A side plate of a sliding cutter guard, one of an opposite pair. It sets bevel width by sliding and bevel angle by carrying a swinging guide. Distances are ahead of the machine's front face and above the spindle axis, with the guard at its lowest.

- The plate's rear edge slides up that face by 12 mm. Its inner side slides on a pad from 19 to 39 mm high and 32 mm long, 50.6 mm from the centre plane.
- A fixed M8 stud, 23 ahead and 29 above, clamps it with 3.9 kN.
- Pivot: 54.5 ahead, 50.5 below. The guide's boss has a radius of 27.45 mm and is 5 mm high.
- On a 36.5 mm radius, an M8 lock screw swings from 30 to 75 degrees above the rearward horizontal. Two 5 mm pins, 3 mm proud, follow it at 30 and 55 degrees and must keep the loose guide on its pivot.
- Guide bars pass underneath, 20.5 and 21.5 mm from the pivot.
- A 4 mm hood is welded to its inner side: top at 53.5, sloping down at 30 degrees from 56 to 96 ahead, then upright.
- Load 500 N. Quantity: 1,500 a year.

Sliding, turning and clamping all happen in the plane of this part, so a flat plate does the job: 6 mm S355, laser cut, then milled.

The inner side lies 50.2 mm from the centre plane. A flat milled 0.5 mm deep takes it to 50.7, which leaves 0.1 mm of play on the pad. The stud's slot is 8.1 mm wide, so the plate can't rock off the front face. The top of the slot stops the guard at its lowest position.

An arch of 27.5 mm radius bears on the boss. It is open below, so it can't carry the guide by itself. A groove, 5.1 mm wide and 3.2 mm deep, goes on from the lock screw's curved slot and holds the pins. It leaves 2.8 mm of plate, which keeps them shut in.

The curved slot is 8.6 mm wide, and its ends limit the swing. The lower edges lie 22.5 mm from the pivot and clear the guide bars at both ends. A 1 mm rebate places the hood. Angle marks and an index line are engraved outside.

The part in FreeCAD (millimetres):

```python
"""Near cheek."""

import FreeCAD as App
import Part
from FreeCAD import Vector
from math import cos, degrees, radians, sin, tan

NOSE_L = 32
NOSE_W = 101.2
TICK_W = 0.6
TICK_DEPTH = 0.3
COVER_L, COVER_TOP, COVER_FLAT, COVER_SLOPE, COVER_W = 96, 53.5, 56, 30, 100.4
CHEEK_T = 6
HOOD_T = 4
HOOD_BEND = 4
HOOD_BOTTOM = -24.5
PIVOT, ARCH_R, CHEEK_EDGE, SWING = (-54.5, -50.5), 27.5, 22.5, (-15, 30)  # the swing gives bevels of 60 to 15 degrees
HOOD_SEAT = 1
SLIDE_W, SLIDE_L, SLIDE_FROM, SLIDE_TO, SLIDE_R, SLIDE_LEAD = NOSE_W + 0.2, NOSE_L + 1, 5, 40.5, 8, 0.8  # milled in the welded cover
LOCK_R, LOCK_ANGLE, SLOT_W = 36.5, 60, 8.6
DOWELS = (90, 115)
TRACK_W = 5.1
TRACK_DEPTH = 3.2
LEVER = (-23, 29)
LEVER_SLOT = 14
LEVER_SLOT_W = 8.1
INDEX_Z = -1.5
INDEX_L = 30
NEAR_TICKS, ANGLE_TICK_L = (37.5, 45), 17


def bends(shape):
    """The two upright edges where the cover bends."""
    box = shape.BoundBox
    found = []
    for edge in shape.Edges:
        a, b = edge.Vertexes[0].Point, edge.Vertexes[-1].Point
        upright = abs(a.x - b.x) < 1e-6 and abs(a.y - b.y) < 1e-6
        if upright and a.x < box.XMax - 1 and a.y > box.YMin + 1:
            found.append(edge)
    return found


def vee_tick(length):
    """The groove of a 90 degree engraving point, along x under z = 0."""
    points = [Vector(0, 0, -TICK_DEPTH), Vector(0, TICK_W, TICK_DEPTH), Vector(0, -TICK_W, TICK_DEPTH)]
    return Part.Face(Part.makePolygon(points + points[:1])).extrude(Vector(length, 0, 0))


def cover_line(rear, bottom):
    return [
        Vector(rear, COVER_TOP, 0),
        Vector(-COVER_FLAT, COVER_TOP, 0),
        Vector(-COVER_L, COVER_TOP - (COVER_L - COVER_FLAT) * tan(radians(COVER_SLOPE)), 0),
        Vector(-COVER_L, bottom, 0),
    ]


def cover_section(rear, bottom):
    """The area inside the cover line, with sharp corners."""
    points = cover_line(rear, bottom) + [Vector(rear, bottom, 0)]
    return Part.Face(Part.makePolygon(points + points[:1]))


def arc_slot(start, span, width, depth):
    """A slot with round ends around the pivot, up from z = 0."""

    def at(radius, angle, ahead=0):
        c, s = cos(radians(angle)), sin(radians(angle))
        return Vector(PIVOT[0] + radius * c - ahead * s, PIVOT[1] + radius * s + ahead * c, 0)

    outer, inner = LOCK_R + width / 2, LOCK_R - width / 2
    middle, end = start + span / 2, start + span
    arcs = [
        Part.Arc(at(outer, start), at(outer, middle), at(outer, end)),
        Part.Arc(at(outer, end), at(LOCK_R, end, width / 2), at(inner, end)),
        Part.Arc(at(inner, end), at(inner, middle), at(inner, start)),
        Part.Arc(at(inner, start), at(LOCK_R, start, -width / 2), at(outer, start)),
    ]
    return Part.Face(Part.Wire([arc.toShape() for arc in arcs])).extrude(Vector(0, 0, depth))


def around_pivot(shape, angle):
    return shape.rotated(Vector(0, 0, 0), Vector(0, 0, 1), angle).translated(Vector(*PIVOT, 0))


# cheek outline
cheek = cover_section(0, -70).extrude(Vector(0, 0, CHEEK_T))
cheek = cheek.makeFillet(HOOD_BEND + HOOD_T, bends(cheek))
for angle, side in ((135 - SWING[1], 0), (45 - SWING[0], -80)):  # room for the guides at both ends of their swing
    room = Part.makeBox(80, 80, CHEEK_T, Vector(CHEEK_EDGE - 80, side, 0))
    cheek = cheek.cut(around_pivot(room, angle))
cheek = cheek.cut(Part.makeCylinder(ARCH_R, CHEEK_T, Vector(*PIVOT, 0)))

# angle slot and lever slot
play = (SLOT_W - 8) / 2
cheek = cheek.cut(
    arc_slot(LOCK_ANGLE - SWING[1] + degrees(play / LOCK_R), SWING[1] - SWING[0] - 2 * degrees(play / LOCK_R), SLOT_W, CHEEK_T)
)
lever_y = LEVER[1] - (LEVER_SLOT_W - 8 + LEVER_SLOT) / 2 - LEVER_SLOT / 2
lever_slot = Part.makeBox(LEVER_SLOT_W, LEVER_SLOT, CHEEK_T, Vector(LEVER[0] - LEVER_SLOT_W / 2, lever_y, 0))
lever_slot = lever_slot.multiFuse(
    [Part.makeCylinder(LEVER_SLOT_W / 2, CHEEK_T, Vector(LEVER[0], y, 0)) for y in (lever_y, lever_y + LEVER_SLOT)]
).removeSplitter()
cheek = cheek.cut(lever_slot).removeSplitter()

lead_edges = [e for e in cheek.Edges if all(abs(v.X) < 1e-5 and abs(v.Z) < 1e-5 for v in e.Vertexes)]
cheek = cheek.makeChamfer(SLIDE_LEAD, lead_edges)

# rebate for the hood
hood_inside = cover_section(10, HOOD_BOTTOM - 10).makeOffset2D(-HOOD_T).extrude(Vector(0, 0, HOOD_SEAT))
hood_inside = hood_inside.makeFillet(HOOD_BEND, bends(hood_inside))
hood_seat = cover_section(1, HOOD_BOTTOM).extrude(Vector(0, 0, HOOD_SEAT))
hood_seat = hood_seat.makeFillet(HOOD_BEND + HOOD_T, bends(hood_seat)).cut(hood_inside)
cheek = cheek.cut(hood_seat)
cheek = cheek.cut(Part.makeCylinder(HOOD_T, HOOD_SEAT, Vector(-COVER_L, HOOD_BOTTOM, 0)))

# the groove that goes on from the angle slot, on the inner face
start = LOCK_ANGLE - SWING[0]
cheek = cheek.cut(arc_slot(start, DOWELS[1] - SWING[0] + 1 - start, TRACK_W, TRACK_DEPTH))

# room for the slide
slide_top = (SLIDE_W - COVER_W) / 2
slide_room = Part.makeBox(
    SLIDE_L, SLIDE_TO - SLIDE_FROM, 2 * SLIDE_R, Vector(-SLIDE_L, SLIDE_FROM, slide_top - 2 * SLIDE_R)
)
slide_room = slide_room.multiFuse(
    [
        Part.makeCylinder(SLIDE_R, SLIDE_L, Vector(-SLIDE_L, y, slide_top - SLIDE_R), Vector(1, 0, 0))
        for y in (SLIDE_FROM, SLIDE_TO)
    ]
).removeSplitter()
cheek = cheek.cut(slide_room)

# angle marks; that for 45 degrees stands upright
for a in NEAR_TICKS:
    cheek = cheek.cut(around_pivot(vee_tick(ANGLE_TICK_L).translated(Vector(ARCH_R, 0, CHEEK_T)), 45 + a))
cheek = cheek.cut(vee_tick(INDEX_L).translated(Vector(-INDEX_L, INDEX_Z, CHEEK_T)))

result = cheek.removeSplitter()
Part.show(result)
```
